Close a wheel gearcase on the wheel's side. It swings 13° about its pivot, the datum: u forward, v toward the floor, w outward. Seen from the wheel, forward is right.

The other half ends at w 10. Its outline wraps the pivot at radius 19; 2 mm pins at (11.0, −9.3), (24.9, −5.2), (27.6, 8.9) at 13.5; the axle at (42, 19) at 16.5; and, at 3.5, spigots 4.8 across and 1 high round 2.9 screws at (−4, −20), (8, 19), (63, 18.5), and corners (30, 4.5), (56, 4.5), (30, 17).

The pins are fixed there and end at w 20.7 ±0.5; their gears end at w 9.6, 13.3, 18.2. The axle's 6 x 10 x 4 bush starts at w 18 and takes 14 N. The pivot's bore is 8.3, w 25.5 to 27.5. A spring 11 across sits on (52, 1), w 10. The wheel starts at w 27. 100,000 yearly.

This half steadies what the other half holds, and adds the second pivot. It is an ABS injection moulding parted at w 10, with 1.5 mm walls and 1° of draft; most bosses and holes have 0.6°, and the bush's bore and the pins' caps, all under 4 mm long, have none.

An 8 mm trunnion turns in the 8.3 bore. It is cored to 5 mm, which keeps its wall near that of the tray. A 10 mm shoulder ends at w 25, half a millimetre short of the bore's wall.

The pins slip into 2.05 sockets, which widen toward their mouths so that three pins find their way in together. Caps on the outside give each pin 0.8 mm of spare length, more than its 0.5 tolerance. The bush presses into a 9.92 bore, and a 1.7 mm ring outside it stops it from walking toward the wheel; the boss ends at w 23.7, well clear of the hub. Sockets 1.2 deep take the spigots, and half a peg centres the spring.

CAD program (build123d, mm):

```python
"""Left outer gearcase. x is u and y is v. outer_gearcase() builds it with z as w, counted from the
motor's face in the other half; the mirror at the end makes the result's z equal to -w."""

import math
from build123d import *

CUT = Mode.SUBTRACT
KEEP = Mode.INTERSECT
THIN = 1.5
DRAFT = 0.6
CASE_DRAFT = 1
THIN_COVE = THIN / 2
BOSS_D = 5.8
CLEAR_D = 3.2
PIN_SLIP_D = 2.05
PIN_BOSS_D = 4.8
PIN_FLOOR, PIN_SPARE = 0.7, 0.8  # under the end of a gear's pin, and the room for its length's tolerance of 0.5
SEAM_Z = 38
MODULE, PINION_TEETH, WHEEL_TEETH = 0.6, 12, 36
FINAL_MODULE = 0.8
FINAL_TEETH = 32
FACE, PINION_FACE, FINAL_FACE, GEAR_STEP, FIRST_GEAR, END_PLAY = 3, 4, 5.2, 3.7, 2.6, 0.2
CENTRES = MODULE * (PINION_TEETH + WHEEL_TEETH) / 2
FINAL_CENTRES = FINAL_MODULE * (PINION_TEETH + FINAL_TEETH) / 2
AXLE_Y = -32
AXLE_Z = 57
AXLE_D = 6
BUSH_D, BUSH_L, BUSH_ZS = 10, 4, (-1, 18)  # sintered bush 6 x 10 x 4; both stand proud of the case's walls
PIVOT_Y = -74
CASE_X, CASE_W, CASE_NOSE_R, CASE_BOSS_R = 71, 20, 16.5, 6.5
CASE_MOTOR_R = 19
CASE_GEAR_R = 13.5
CASE_CORNER_R = 3.5
TRUNNION_D = 8
CASE_SCREWS = [(-4, -20), (8, 19), (63, 18.5)]  # from the pivot; the last is the lug that stops on the chassis
CASE_SEAT_CORNERS = [(30, 4.5), (56, 4.5), (30, 17)]
FIRST_GEAR_ANGLE = -40
LAST_GEAR_ANGLE = 215
WHEEL_SPRING_Y = -22
WHEEL_SPRING_D = 11
ARM_WELL = (65.5, 96.5, -93.5, -1)


def polar(r, angle, about=(0, 0)):
    return about[0] + r * math.cos(math.radians(angle)), about[1] + r * math.sin(math.radians(angle))


def bearing(a, b):
    """Direction from a to b, in degrees."""
    return math.degrees(math.atan2(b[1] - a[1], b[0] - a[0]))


def disc(d, *places):
    with BuildSketch() as sketch:
        with Locations(*places or [(0, 0)]):
            Circle(d / 2)
    return sketch.sketch


def slab(x0, x1, y0, y1, r=0, grow=0):
    with BuildSketch() as sketch:
        with Locations(((x0 + x1) / 2, (y0 + y1) / 2)):
            Rectangle(x1 - x0 + 2 * grow, y1 - y0 + 2 * grow)
        if r and r + grow > 0:
            fillet(sketch.vertices(), r + grow)
    return sketch.sketch


def tile(size, at=(0, 0), r=0, grow=0):
    return slab(at[0] - size[0] / 2, at[0] + size[0] / 2, at[1] - size[1] / 2, at[1] + size[1] / 2, r, grow)


def belt(circles, grow=0):
    """The outline of a belt round circles (centre, radius), given anticlockwise."""
    circles = [(c, r + grow) for c, r in circles]
    spans = list(zip(circles, circles[1:] + circles[:1]))
    normals = [bearing(a, b) - math.degrees(math.acos((ra - rb) / math.dist(a, b))) for (a, ra), (b, rb) in spans]
    with BuildSketch() as sketch:
        with BuildLine():
            for ((a, ra), (b, rb)), before, normal in zip(spans, normals[-1:] + normals, normals):
                CenterArc(a, ra, before, (normal - before) % 360)
                Line(polar(ra, normal, a), polar(rb, normal, b))
        make_face()
    return sketch.sketch


def rounded(outline, outer_r, inner_r):
    """The outline with its outer and its inner corners rounded."""
    with BuildSketch() as sketch:
        add(outline)
        for amount in (-outer_r, outer_r + inner_r, -inner_r):
            offset(amount=amount)
    return sketch.sketch


def prism(outline, z0, z1, lean=DRAFT, edge=0, behind=0):
    """The outline at z0, narrowing by its draft toward z1; edge rounds the far end, behind runs on past z0."""
    way = math.copysign(1, z1 - z0)
    solids = []
    for face in outline.faces():
        solid = Solid.extrude(Pos(0, 0, z0 - way * behind) * face, (0, 0, z1 - z0 + way * behind))
        if lean:
            walls = [f for f in solid.faces() if abs(f.normal_at().Z) < 0.5]
            solid = solid.draft(walls, Plane((0, 0, z0), z_dir=(0, 0, way)), lean)
        if edge > 0:
            solid = solid.fillet(edge, solid.faces().sort_by(Axis.Z)[-1 if way > 0 else 0].outer_wire().edges())
        solids.append(solid)
    return Part(solids)


def pad(outline, z0, z1, lean=DRAFT, **more):
    add(prism(outline, z0, z1, lean, **more).solids())


def pocket(outline, z0, z1, lean=DRAFT, **more):
    add(prism(outline, z0, z1, lean, **more).solids(), mode=CUT)


def cores(d, places, z0, z1, lead_in=0, lean=0):
    """The pins that core round holes from z0 to z1, with a lead-in at z0; lean narrows them toward z1."""
    mouth = [(d / 2 + min(lead_in, 0.4), z0), (d / 2, z0 + math.copysign(lead_in, z1 - z0))] if lead_in else [(d / 2, z0)]
    tip = (d / 2 - abs(z1 - z0) * math.tan(math.radians(lean)), z1)
    pin = Solid.revolve(Face(Wire.make_polygon([(r, 0, z) for r, z in [(0, z0), *mouth, tip, (0, z1)]])), 360, Axis.Z)
    return [Pos(*at) * pin for at in places]


def holes(d, places, z0, z1, lead_in=0, lean=0):
    add(cores(d, places, z0, z1, lead_in, lean), mode=CUT)


def rod(d, start, end):
    way = Vector(end) - Vector(start)
    return Solid.make_cylinder(d / 2, way.length, Plane(start, z_dir=way))


AXLE = (AXLE_Y - PIVOT_Y, AXLE_Z - SEAM_Z)  # in the gearcase: x forward and y toward the floor, from the pivot
GEAR_1, GEAR_3 = polar(CENTRES, FIRST_GEAR_ANGLE), polar(FINAL_CENTRES, LAST_GEAR_ANGLE, AXLE)
GEAR_2 = polar(CENTRES, bearing(GEAR_1, GEAR_3) - math.degrees(math.acos(math.dist(GEAR_1, GEAR_3) / 2 / CENTRES)), GEAR_1)  # well clear of the pinion
WHEEL_TRAIN = [(0, 0), GEAR_1, GEAR_2, GEAR_3, AXLE]
GEAR_ZS = [FIRST_GEAR + k * GEAR_STEP for k in range(4)]  # from the motor's face
SEAT_V = CASE_SEAT_CORNERS[1][1] - CASE_CORNER_R


def gearcase_outline(grow=0):
    corner = lambda at: (at, CASE_CORNER_R)
    tail = belt([((0, 0), CASE_MOTOR_R), corner(CASE_SCREWS[0]), (GEAR_1, CASE_GEAR_R), (GEAR_2, CASE_GEAR_R), (GEAR_3, CASE_GEAR_R), corner(CASE_SCREWS[1])], grow)
    seat = belt([corner(at) for at in (*CASE_SEAT_CORNERS[:2], CASE_SCREWS[2], CASE_SEAT_CORNERS[2])], grow)
    return tail + seat + disc(2 * (CASE_NOSE_R + grow), AXLE)


def gearcase_half(face_z):
    """The tray that both halves start from, with half of the spring's peg."""
    seam = CASE_W / 2
    way = math.copysign(1, face_z - seam)
    u = WHEEL_SPRING_Y - PIVOT_Y
    with BuildPart() as peg:
        add(rod(WHEEL_SPRING_D - 2.4, (u, SEAT_V + 1, seam), (u, SEAT_V - 4, seam)))
        add(prism(tile((2 * WHEEL_SPRING_D, 7), (u, SEAT_V)), seam, face_z, 3 * CASE_DRAFT), mode=KEEP)
    with BuildPart() as half:
        pad(gearcase_outline(), seam, face_z, CASE_DRAFT)
        chamfer(half.faces().sort_by(Axis.Z)[-1 if way > 0 else 0].edges(), 0.4)
        add(peg.part)
        pocket(rounded(gearcase_outline(-THIN) - disc(2 * CASE_CORNER_R - 0.6, *CASE_SCREWS), 1, 1), seam, face_z - way * THIN, CASE_DRAFT, edge=THIN_COVE)
    return half.part


def outer_gearcase():
    seam, inside = CASE_W / 2, CASE_W - THIN
    shoulder_z, boss_z = ARM_WELL[1] - 0.5 - CASE_X, BUSH_ZS[1] + BUSH_L + 1.7
    tops = [z + FACE + face + END_PLAY for z, face in zip(GEAR_ZS, (PINION_FACE, PINION_FACE, FINAL_FACE))]
    with BuildPart() as case:
        add(gearcase_half(CASE_W))
        pad(disc(TRUNNION_D + 2), CASE_W, shoulder_z, CASE_DRAFT)
        pad(disc(TRUNNION_D), shoulder_z, shoulder_z + 2.8, CASE_DRAFT)
        pocket(disc(TRUNNION_D - 3), inside, shoulder_z + 1.3)
        pad(disc(2 * CASE_BOSS_R, AXLE), CASE_W, boss_z, edge=0.6)
        holes(BUSH_D - 0.08, [AXLE], inside, BUSH_ZS[1] + BUSH_L, 1.2)
        holes(AXLE_D + 0.8, [AXLE], inside, boss_z)
        pad(disc(PIN_BOSS_D, *WHEEL_TRAIN[1:4]), CASE_W, CASE_W + 2 * PIN_FLOOR + PIN_SPARE + 0.2, 0)
        for at, z in zip(WHEEL_TRAIN[1:4], tops):
            pad(disc(PIN_BOSS_D, at), z, inside + 0.5, -DRAFT)
            holes(PIN_SLIP_D, [at], CASE_W + PIN_FLOOR + PIN_SPARE, z, lean=-DRAFT)  # widens toward its mouth
        holes(BOSS_D - 0.8, CASE_SCREWS, seam, seam + 1.2, lean=CASE_DRAFT)
        holes(CLEAR_D + 0.2, CASE_SCREWS, seam, CASE_W, lean=DRAFT)
    return case.part


part = outer_gearcase()
about = Plane.XY

with BuildPart() as other:
    add(part)
    mirror(about=about, mode=Mode.REPLACE)

result = other.part
```
